This part is the lower hull of a small drone, around its sliding battery.

- Datum: craft's middle, y rearward, z up from the floor.
- Battery: 127 g, 40 wide, underside at z 18.8, lower edges bevelled 2.1. It slides in from the rear. A lip under it, 30 wide, stops against this part at y 50.
- Upper body: its deck's underside is at z 43.2, with 1.7 mm screws from above at (±22.4, −12) and (±22.3, 31). The joint line runs at z 37.6 from y −17 to 26, and at z 41.3 behind y 30. Ahead of y −19.5 it runs at z 24.9, and this part ends at y −27.
- Two finger latches, y 3.2 to 28 and z 27.5 to 37 on the outside, z 28.4 to 34.4 at their hinges, turn on 1.8 mm pivots at (±22.8, 12.6), which stand out 2 mm above and below. A 4.5 mm spring presses each with 4.6 N from x ±21.3, at y 22, z 32.4.
- Below: a belly cover's screws at (±11.5, 38), seat z 12.6; two modules' 1.4 mm screws at (10, −20), (−10, 16) and (±8, 28), seat z 15.3.
- Hull: 52 wide, keel at z 17.2.
- 30,000 a year.

Bearings, guides, bosses and outer skin in one piece at 30,000 a year call for injection moulding. ABS suits the thread-forming screws, and the wall is 1.2 mm.

The battery runs on two low ribs whose tops are at z 18.8, ramped at the rear. Guide walls leave it about 0.4 mm on each side. The mouth has bevelled lower corners like the pack's, so an upside-down pack meets plastic. The floor ends at y 50, where the pack's lip bears on it.

Four bosses rise about 25 mm from the floor to the deck. Standing free they would be slender, so ribs tie them to the hull's side. Left whole, the bosses' feet would break through the sloping side below z 20.7 and stand up to 0.7 mm out of the outer skin, so they are trimmed at the middle of the wall, as the ribs are. Ribs 2.4 mm thick at the foot, twice the wall, would leave sink marks in the skin; these are 0.8 mm there, two thirds of the wall, with 0.25° of draft on each side, which leaves 0.6 mm at their tops. Below z 25 the solid bosses run into the side and, even trimmed, will leave a shallow sink there, which a fine texture on the skin makes hard to see.

Each latch gets an opening in the side, a lower pivot bearing and a cradle for its spring, braced to the wall. Two mould slides sink the panels round the openings. Bosses under the floor take the modules and the belly cover.

The model, in build123d:

```python
"""Lower body."""

import math
from functools import cache
from build123d import *

WALL, THIN, DRAFT, LEAST_DRAFT = 1.2, 1.1, 0.8, 0.55
SMALL, SHELL, HINGE = 1.4, 1.7, 2.2  # thread-forming screws
PILOT = {SMALL: 1.1, SHELL: 1.35, HINGE: 1.75}
BELLY, KEEL, CHINE, SEAM, CHIN, RIM = 11.5, 17.2, 25.5, 37.6, 43.5, 57.5
FLOOR = KEEL + WALL
ROOF = 43.2
SHELF_LOW = 41.3
WAIST, TAIL = 26.2, 52
HULL = [(KEEL, [(17.5, -43.8), (23.3, -34), (23.3, 47), (21.5, 50)]),
        (CHINE, [(19.3, -46.2), (25.7, -36), (25.7, 47.5), (22.7, 51.5)]),
        (CHIN, [(22.3, -51.4), (26, -42), (26, 47.8), (23, 51.8)]),
        (RIM, [(22.5, -51.6), (WAIST, -42.2), (WAIST, 48), (23.2, TAIL)])]
SEAM_LINE = [(-27.5, 10), (-27, 24.9), (-19.5, 24.9), (-17, SEAM), (26, SEAM), (30, SHELF_LOW), (60, SHELF_LOW)]
BAY_HALF = 20.3
BODY_SCREWS = [(22.4, -12), (22.3, 31)]
BELLY_SCREWS = [(11.5, -35), (11.5, 38)]
PACK_Z = (18.8, 42.8)
PACK_KEY = 2.1
STOP_HALF = 15
SILL_Y = 50
LATCH_PIVOT = (22.8, 12.6)
LATCH_Z = (28.4, 34.4)
LATCH_SPRING = dict(wire=0.5, outer=4.5, active_coils=3.5, free_length=6.8, fitted_length=4.9)  # 4.6 N: a finger starts it with 3.2 N and frees it with 4.5
LATCH_SPRING_AT = (22, 32.4)
GUIDE_X = 21.3
VIDEO_SCREWS = [(10, -20), (-10, 16)]
FLOW_Y = 28
FLOW_SCREW = 8
MODULE_Z = 15.3


def tan(degrees):
    return math.tan(math.radians(degrees))


def both(half):
    """A closed outline from its half at +x."""
    return [*half, *[(-x, y) for x, y in reversed(half) if x]]


def pairs(*spots):
    return [(side * x, y) for x, y in spots for side in (1, -1)]


def rect(a0, a1, b0, b1):
    return [(a0, b0), (a1, b0), (a1, b1), (a0, b1)]


def spot(point, level, axis):
    """A sketch point in space: sketches across x are (y, z), across y (x, z), across z (x, y)."""
    a, b = point
    return Vector({"x": (level, a, b), "y": (a, level, b), "z": (a, b, level)}[axis])


def inset(points, by):
    """The outline with each side moved inward."""
    ring = [Vector(*p) for p in points]
    way = math.copysign(1, sum(a.cross(b).Z for a, b in zip(ring, ring[1:] + ring[:1])))
    normals = [Vector(0, 0, way).cross((b - a).normalized()) for a, b in zip(ring, ring[1:] + ring[:1])]
    return [tuple(p + (m + n) * (by / (1 + m.dot(n))))[:2] for p, m, n in zip(ring, normals[-1:] + normals, normals)]


def ruled(levels, axis="z"):
    """A straight loft through (level, outline) rows, whose flat sides are true planes."""
    rings = [[spot(p, level, axis) for p in points] for level, points in levels]
    faces = [Face(Wire.make_polygon(ring)) for ring in (rings[0], rings[-1])]
    for low, high in zip(rings, rings[1:]):
        for a, b, c, d in zip(low, low[1:] + low[:1], high[1:] + high[:1], high):
            flat = abs((b - a).cross(d - a).normalized().dot(c - a)) < 1e-8
            faces.append(Face(Wire.make_polygon([a, b, c, d])) if flat else Face.make_surface_from_curves(Edge.make_line(a, b), Edge.make_line(d, c)))
    return Solid(Shell(faces)).fix()


def prism(points, start, end, draft=DRAFT, axis="z"):
    """The outline at start, narrowing by the draft toward end."""
    return ruled([(start, points), (end, inset(points, abs(end - start) * tan(draft)))], axis)


def cone(at, d, start, end, draft=DRAFT, axis="z"):
    """Diameter d at start, narrowing by the draft toward end."""
    a, b = spot(at, start, axis), spot(at, end, axis)
    plane, h = Plane(a, z_dir=b - a), abs(end - start)
    return Solid.make_cone(d / 2, d / 2 - h * tan(draft), h, plane) if draft else Solid.make_cylinder(d / 2, h, plane)


def pad(points, start, end, draft=DRAFT, axis="z"):
    add(prism(points, start, end, draft, axis))


def pocket(points, start, end, draft=DRAFT, axis="z"):
    add(prism(points, start, end, draft, axis), mode=Mode.SUBTRACT)


def bosses(spots, d, tip, root, draft=DRAFT, axis="z"):
    """Round bosses, d across at the tip."""
    add([cone(at, d, tip, root, -draft, axis) for at in spots])


def holes(spots, d, start, end, draft=0, axis="z"):
    add([cone(at, d, start, end, draft, axis) for at in spots], mode=Mode.SUBTRACT)


def pilots(spots, screw, start, end, axis="z"):
    """Cored holes for thread-forming screws."""
    holes(spots, PILOT[screw] + abs(end - start) * tan(LEAST_DRAFT), start, end, LEAST_DRAFT, axis)


@cache
def hull(wall=0):
    """The body behind the nose; with a wall, the room in it."""
    rows = [(z, inset(both(half), wall)) for z, half in HULL]
    if wall:
        rows[0] = (KEEL + wall, inset(both(HULL[0][1]), 0.75 * wall))
        rows[-1] = (RIM + 1, rows[-1][1])
    return ruled(rows)


def under_seam(gap):
    return prism(inset([*SEAM_LINE, (60, 10)], gap), -40, 40, 0, "x")


(y, z), seat = LATCH_SPRING_AT, LATCH_SPRING["outer"] / 2 + 0.05
with BuildPart() as body:
    add(hull())
    add(hull(WALL), mode=Mode.SUBTRACT)
    add(under_seam(0.1), mode=Mode.INTERSECT)
    # The battery's mouth with its keyed lower corners, and the sill's face
    pocket(both([(BAY_HALF - PACK_KEY - 0.2, FLOOR), (BAY_HALF, FLOOR + PACK_KEY + 0.2), (BAY_HALF + 0.4, ROOF)]), 45, 55, 0, "y")
    pocket(rect(-STOP_HALF - 1, STOP_HALF + 1, SILL_Y, 55), KEEL - 1, FLOOR, 0)
    for side in (1, -1):
        # Sunk side panel, and the latch's opening in it
        pocket([(-1, 26), (37, 26), (42, 39), (42, 42), (-1, 42)], side * 25.6, side * 27, -30, "x")
        pocket([(2.7, 27.1), (9.5, 27.1), (9.6, 28.2), (24.2, 28.2), (24.3, 27.1), (28.7, 27.1), (28.9, 42), (2.5, 42)], side * 24, side * 27, 0, "x")
        # Guide walls beside the battery, ramped runners under it, the latch's lower bearing and its spring's braced cradle
        for y0, y1, top in ((-12, -1, 34), (16.5, 30.5, 35.2)):
            pad(rect(side * (BAY_HALF - 0.1), side * (GUIDE_X + 0.13), y0, y1), FLOOR - 0.1, top, LEAST_DRAFT)
        pad([(-19, FLOOR - 0.1), (SILL_Y - 0.5, FLOOR - 0.1), (SILL_Y - 5, PACK_Z[0]), (-19, PACK_Z[0])], side * 12, side * 13, 0, "x")
        pad(rect(side * 20.8, side * 24.5, LATCH_PIVOT[1] - 1.9, LATCH_PIVOT[1] + 1.9), 24, LATCH_Z[0] - 0.2)
        pad(rect(side * 20.7, side * 22.9, LATCH_PIVOT[1] - 2, LATCH_PIVOT[1] + 2), FLOOR - 0.1, 24)
        add(ruled([(FLOOR, rect(side * 22, side * 23, LATCH_PIVOT[1] - 1.95, LATCH_PIVOT[1] + 1.95)), (24, rect(side * 22, side * 24.6, LATCH_PIVOT[1] - 1.9, LATCH_PIVOT[1] + 1.9))]))
        pad(rect(side * 21, side * 22.3, y - seat - 1.1, y + seat + 1.1), FLOOR - 0.1, z, LEAST_DRAFT)
        add(prism(rect(side * 22, side * 26, y - 0.55, y + 0.55), FLOOR - 0.1, 26.6, LEAST_DRAFT) & hull(WALL / 2))
        pocket([(y + a, z + b) for a, b in both([(0.45 * seat, -seat), (seat, -0.45 * seat), (seat + 0.05, 1)])], side * GUIDE_X, side * 23, 0, "x")
    # Bosses up to the deck, and thin ribs that tie them to the side; both end at the middle of the wall
    add([cone(at, 3.4, ROOF, FLOOR - 0.1, -LEAST_DRAFT) & hull(WALL / 2) for at in pairs(*BODY_SCREWS)])
    add([prism(rect(x, math.copysign(26, x), y - 0.4, y + 0.4), FLOOR - 0.1, SEAM - 0.1, 0.25) & hull(WALL / 2) for x, y in pairs(*BODY_SCREWS)])
    pilots(pairs(*BODY_SCREWS), SHELL, ROOF, ROOF - 5.6)
    holes(pairs(LATCH_PIVOT), 2, LATCH_Z[0], LATCH_Z[0] - 2.4)
    # Bosses under the floor for the belly cover and its two modules
    bosses(pairs(BELLY_SCREWS[1]), 3.6, BELLY + THIN, KEEL + 0.1)
    pilots(pairs(BELLY_SCREWS[1]), SHELL, BELLY, KEEL + 0.3)
    modules = [*VIDEO_SCREWS, *pairs((FLOW_SCREW, FLOW_Y))]
    bosses(modules, 3.2, MODULE_Z, KEEL + 0.1)
    bosses(modules, 3.2, PACK_Z[0] - 0.1, FLOOR - 0.1)
    pilots(modules, SMALL, MODULE_Z, PACK_Z[0])

result = body.part
```
